Close the top and right side of a mercury lamp house against ultraviolet light. Millimetres from the lamp's axis at the house's floor: x right, y back, z up.

Two 10 mm walls, 221 wide and 294.5 high, stand at y -170 and 95, with M4 threads in their edges at z 55, 165, 275. A separate left-hand sheet meets the roof at x -96.

Right side: door, y -73 to 76, z 107 to 277, hinge screws M3 at y 86, z 147 and 237; lamp connector Ø20 at y 47, z 17.

Roof: exhaust fan at y 5, outlet Ø76, leads at (-58, -23), M3 at ±35.75 both ways; M3 pillars beside it at x ±44.5 and ±85; illuminator at y -137, M3 at x ±15, y ±24 from there, its leads at y -111; under the roof a clip for the fan's leads, on a pressed-in M3 stud at (-76, -85).

The roof carries about 2 kg. Any metal must be earthed. 30 a year.

Only two faces are asked for, so one L-shaped sheet with a single bend covers them: a side 296 mm high and a roof 208 mm wide, both 275 mm deep. It lies on the walls and is screwed to their edges.

- **Sheet.** I take 1.5 mm DC01, laser-cut, bent and painted. Beside the fan's opening and the pillars' four holes 115 mm of roof is left. With 20 N at mid-span between the walls, the bending moment there is 10 N x 85 mm = 850 N mm, and 850 / (115 x 1.5² / 6) = 20 MPa.
- **Door opening.** It is 133 x 146 mm. The door overlaps it by 12 mm at front, top and bottom and by 4 mm at the hinge, so no light comes straight out.
- **Seam.** The left-hand sheet ends 0.2 mm short of the roof at x -96, and a plain butt would let ultraviolet light out along the 255 mm between the walls. So a strip of the same sheet, 16 mm wide and 253 mm long, is welded under the roof's edge before painting. It reaches 10 mm past the edge, and the left-hand sheet slides on over it. Under this roof it laps 6 mm, which keeps it nearly 2 mm off the clinch nut at x -85; short welds along its inner edge hold it, none of them beside that nut. Black silicone fills the 1 mm left at each wall.
- **Threads.** An M3 thread cut in 1.5 mm sheet has three turns. Clinch nuts give fan, pillars, illuminator and hinge a full thread, and nobody needs to reach inside with a spanner.
- **Earth.** Pressed-in studs on side and roof take the earth wires, since paint would insulate a screw.

The part in build123d (millimetres):

```python
"""Lamp cover. Top and right side; the origin is on the lamp's axis, at the house's floor."""

from build123d import *

def both(size):
    return (-size, size)


def grid(us, vs):
    return [(u, v) for u in us for v in vs]


CLEARANCE = {3: 3.4, 4: 4.5, 5: 5.5, 6: 6.6, 8: 9}
COUNTERBORE = {3: 6, 4: 8, 5: 9.5, 6: 11, 8: 14}
SHEET = 1.5
CLINCH_HOLE = 4.2
HOUSE_HALF, HOUSE_Y, HOUSE_H, WALL_T = 112, (350, 625), 296, 10
WALL_HALF = HOUSE_HALF - SHEET
WALLS_Y = (HOUSE_Y[0] + WALL_T / 2, HOUSE_Y[1] - WALL_T / 2)
COVER_SCREW_HEIGHTS = (55, 165, 275)
SEAM = 16  # a deep cover is bent in two parts, which meet this far from its left side
SEAM_STRIP, SEAM_STRIP_GAP = (-10, 6), 1  # the strip's edges, counted from the seam, and its gap to each wall
LAMP_Y = 525
FAN_Y = 530
FAN_SCREWS = grid(both(35.75), both(35.75))
HOOD_POSTS = grid(both(85), (0,))
COWL_POSTS = grid(both(44.5), (0,))
DOOR_Y, DOOR_H, DOOR_LAP = (452, 601), (107, 277), 12
HINGE_Y = 604
HINGE_H = 192
HINGE_SCREWS = both(45)
FIXED_LEAF = 7
LAMP_PLUG_AT = (572, 17)
COVER_STUD_AT = (540, 101)
ROOF_STUD_AT = (-76, 595)
FAN_HOLE = (-58, -28)
ROOF_CLIP_AT = (-76, 440)
LIGHT_Y = 388
LIGHT_BASE_SCREWS = grid(both(15), both(24))
ADD, CUT = Mode.ADD, Mode.SUBTRACT
ORIGIN = [Location()]
TURNS = {"+X": (0, 90, 0), "-X": (0, -90, 0), "+Y": (-90, 0, 0), "-Y": (90, 0, 0), "+Z": (0, 0, 0), "-Z": (180, 0, 0)}
FROM_BASE = (Align.CENTER, Align.CENTER, Align.MIN)


def on(side, level, spots=((0, 0),)):
    """Places on a face that looks to that side, their z pointing out; a spot gives the other two coordinates."""
    k = "XYZ".index(side[1])
    return [Location((*spot[:k], level, *spot[k:]), TURNS[side]) for spot in spots]


def shifted(spots, du=0, dv=0):
    return [(u + du, v + dv) for u, v in spots]


def prism(axis, span, corners, mode=ADD, place=Location()):
    """Extrudes an outline along an axis; a corner's third number is its radius."""
    with BuildSketch(mode=Mode.PRIVATE) as outline:
        Polygon(*[corner[:2] for corner in corners], align=None)
        for u, v, radius in [corner for corner in corners if len(corner) == 3 and corner[2]]:
            fillet(outline.vertices().sort_by_distance((u, v, 0))[0], radius)
    plane = {"X": Plane.YZ.offset(min(span)), "Y": Plane.XZ.offset(-max(span)), "Z": Plane.XY.offset(min(span))}[axis]
    plane = Plane(place * plane.location)
    extrude(plane * outline.sketch, abs(span[1] - span[0]), dir=plane.z_dir, mode=mode)


def block(xs, ys, zs, mode=ADD, r=0, along="Z", places=ORIGIN):
    """A block or pocket between limits, its edges along one axis rounded."""
    spans = (xs, ys, zs)
    box = Solid.make_box(*[abs(b - a) for a, b in spans], Plane(origin=[min(span) for span in spans]))
    if r:
        box = box.fillet(r, box.edges().filter_by({"X": Axis.X, "Y": Axis.Y, "Z": Axis.Z}[along]))
    add([place * box for place in places], mode=mode)


def boss(places, d, z0, z1, mode=ADD):
    with Locations(*[place * Pos(0, 0, z0) for place in places]):
        Cylinder(d / 2, z1 - z0, align=FROM_BASE, mode=mode)


def drill(places, d, depth):
    boss(places, d, -depth, 0, CUT)


def clear(places, d, depth, sink=0):
    """Clearance holes for screws, counterbored by sink."""
    drill(places, CLEARANCE[d], depth)
    if sink:
        drill(places, COUNTERBORE[d], sink)


def fold(axis, span, path, t=SHEET, place=Location()):
    """Bent sheet: the metal lies left of the path, and each bend has an inside radius of one thickness."""
    ways = [(Vector(b) - Vector(a)).normalized() for a, b in zip(path, path[1:])]
    near, far = [], []
    for point, a, b in zip(path, [ways[0], *ways], [*ways, ways[-1]]):
        turn = a.cross(b).Z
        radii = (0, 0) if abs(turn) < 1e-9 else (2 * t, t) if turn > 0 else (t, 2 * t)
        other = Vector(point) + Vector(-a.Y - b.Y, a.X + b.X) * (t / (1 + a.dot(b)))
        near.append((*point, radii[0]))
        far.append((other.X, other.Y, radii[1]))
    prism(axis, span, near + far[::-1], place=place)


with BuildPart() as part:
    fold("Y", [y - LAMP_Y for y in HOUSE_Y], [(HOUSE_HALF, 0), (HOUSE_HALF, HOUSE_H), (SEAM - HOUSE_HALF, HOUSE_H)])
    strip_y = (HOUSE_Y[0] + WALL_T + SEAM_STRIP_GAP - LAMP_Y, HOUSE_Y[1] - WALL_T - SEAM_STRIP_GAP - LAMP_Y)
    block([SEAM - HOUSE_HALF + x for x in SEAM_STRIP], strip_y, (HOUSE_H - 2 * SHEET, HOUSE_H - SHEET))  # welded on; keeps the light in at the seam
    clear(on("+X", HOUSE_HALF, shifted(grid(WALLS_Y, COVER_SCREW_HEIGHTS), -LAMP_Y)), 4, SHEET)
    block((WALL_HALF, HOUSE_HALF), (DOOR_Y[0] + DOOR_LAP - LAMP_Y, DOOR_Y[1] - 4 - LAMP_Y), (DOOR_H[0] + DOOR_LAP, DOOR_H[1] - DOOR_LAP), CUT, r=5, along="X")
    drill(on("+X", HOUSE_HALF, [(HINGE_Y + FIXED_LEAF - LAMP_Y, HINGE_H + z) for z in HINGE_SCREWS]), CLINCH_HOLE, SHEET)
    drill(on("+X", HOUSE_HALF, shifted([LAMP_PLUG_AT], -LAMP_Y)), 20.2, SHEET)
    drill(on("+X", HOUSE_HALF, shifted([COVER_STUD_AT], -LAMP_Y)) + on("+Z", HOUSE_H, shifted([ROOF_STUD_AT], 0, -LAMP_Y)), 4, SHEET)
    drill(on("+Z", HOUSE_H, shifted([ROOF_CLIP_AT], 0, -LAMP_Y)), 3, SHEET)
    drill(on("+Z", HOUSE_H, [(0, FAN_Y - LAMP_Y)]), 76, SHEET)
    drill(on("+Z", HOUSE_H, shifted(FAN_SCREWS + HOOD_POSTS + COWL_POSTS, 0, FAN_Y - LAMP_Y) + shifted(LIGHT_BASE_SCREWS, 0, LIGHT_Y - LAMP_Y)), CLINCH_HOLE, SHEET)
    drill(on("+Z", HOUSE_H, [(0, LIGHT_Y + 26 - LAMP_Y)]), 14, SHEET)  # the light base's smaller hole keeps the leads off this edge
    drill(on("+Z", HOUSE_H, shifted([FAN_HOLE], 0, FAN_Y - LAMP_Y)), 10, SHEET)

result = part.part
```
